When a drone lands on slippery ground its splayed legs slide apart, and this part ties a left leg to the right one. The legs are 22.2 mm tubes whose axes, at the joint, lie 352 mm either side of the middle and 298 mm above the ground, leaning in by 25° as seen from the front and toward the drone's middle by 21° as seen from the side; at each a tee-shaped clamp for a second 22.2 mm tube grips square to the leg up to 46 mm from its axis, with 5.2 mm pegs 32 mm from that axis. It is pulled with about 270 N standing and 800 N on landing, lives outdoors in mud and spray, and is needed 400 times a year.

The clamps meet the legs squarely, so the ends of the tie must slope by 25° while its middle runs level. I take 22.2 mm 6061 tube with a 1.6 mm wall and bend it once near each end, at a 50 mm radius. It is bent in the T4 temper and then aged to T6: the outside of the bend stretches by up to 11.1 / 50 = 22%, and tube that is already T6 tears at about 12%.

The bend begins 59 mm from the leg's axis, so the clamp's 46 mm grip only straight tube. The end stops 13 mm from that axis, 1.9 mm short of the leg's surface, and can't foul it. A 5.5 mm cross hole, turned 19° about the tube because the legs lean lengthwise too, takes the clamp's pegs, which hold the pull even if the grip slips.

The level part runs 30 mm below the joints, so the pull also bends it: 800 × 30 = 24 N m on a section modulus of 499 mm³ is 48 MPa, and the pull itself adds 8 MPa. That leaves ample margin in the thin wall. The tube is powder coated. Its ends are open and its middle lies 24 mm lower, so without a drain, spray that gets in at the clamps would stay there. A 5 mm hole in the underside at the middle lets it out, and is drilled before coating; the 40 MPa of compression there rises to about 120 MPa at the hole's edge, which T6 bears easily.

CAD program (build123d, mm):

```python
"""Brace."""

import math
from build123d import *

SKID_D, SKID_BEND_R = 22.225, 50
BRACE_WALL = 1.6
SKID_X, SKID_Y, SKID_LEAN = 486, 522, 25
LEG_AT = (231, -310)
BRACE_Z, BRACE_GAP, BRACE_KNEE = 298, 13, 70
PEG_Y = (0, 32)
PEG_HOLE = 5.5
BRACE_DRAIN = 5


def corner(before, at, after, radius):
    """Start, middle and end of the arc that rounds a corner."""
    a, b = (before - at).normalized(), (after - at).normalized()
    half = math.acos(max(-1, min(1, a.dot(b)))) / 2
    reach = radius / math.tan(half)
    return at + a * reach, at + (a + b).normalized() * (radius / math.sin(half) - radius), at + b * reach


def rounded_path(points, radii, closed=False):
    edges, stops = [], []
    for k, (p, r) in enumerate(zip(points, radii)):
        stops.append(corner(points[k - 1], p, points[(k + 1) % len(points)], r) if r else (p, None, p))
    for k, (start, middle, end) in enumerate(stops):
        if middle is not None:
            edges.append(Edge.make_three_point_arc(start, middle, end))
        following = stops[(k + 1) % len(stops)][0]
        if (closed or k < len(stops) - 1) and (following - end).length > 1e-5:
            edges.append(Edge.make_line(end, following))
    return Wire(edges)


def rod(start, way, d, length):
    """A cylinder from start along way: the room of a hole."""
    return Solid.make_cylinder(d / 2, length, Plane(start, z_dir=way))


LEAN = math.radians(SKID_LEAN)
KNEE_Z = SKID_D / 2 + (SKID_X - LEG_AT[0]) / math.tan(LEAN)
SKID_NORMAL = Vector(math.cos(LEAN), 0, math.sin(LEAN))
SKID_CORNER, KNEE = Vector(SKID_X, -SKID_Y, SKID_D / 2), Vector(*LEG_AT, KNEE_Z)
LEG_WAY = (KNEE - SKID_CORNER).normalized()
BRACE_AT = SKID_CORNER + LEG_WAY * ((BRACE_Z - SKID_D / 2) / LEG_WAY.Z)


def brace_points():
    half = [BRACE_AT - SKID_NORMAL * reach for reach in (BRACE_GAP, BRACE_KNEE)]
    return [*half, *[Vector(-p.X, p.Y, p.Z) for p in half[::-1]]]


def bent_tube(points, wall):
    path = rounded_path(points, [0, *[SKID_BEND_R] * (len(points) - 2), 0])
    with BuildPart() as tube:
        with BuildSketch(Plane(points[0], z_dir=points[1] - points[0])):
            Circle(SKID_D / 2)
            Circle(SKID_D / 2 - wall, mode=Mode.SUBTRACT)
        sweep(path=path)
    return tube.part


def peg_holes(y, mirrors):
    """Start and way of the cross holes that a clamp's pegs enter."""
    start, way = BRACE_AT - SKID_NORMAL * y + SKID_NORMAL.cross(LEG_WAY) * (SKID_D / 2), LEG_WAY.cross(SKID_NORMAL)
    return [[(sx * v.X, sy * v.Y, v.Z) for v in (start, way)] for sx, sy in mirrors]


BRACE_PEGS = peg_holes(PEG_Y[1], [(1, 1), (-1, 1)])

with BuildPart() as brace:
    add(bent_tube(brace_points(), BRACE_WALL))
    add([rod(start, way, PEG_HOLE, SKID_D) for start, way in BRACE_PEGS], mode=Mode.SUBTRACT)
    add(rod((0, BRACE_AT.Y, brace_points()[1].Z), (0, 0, -1), BRACE_DRAIN, SKID_D), mode=Mode.SUBTRACT)  # in the underside only; drilled before coating

result = brace.part
```
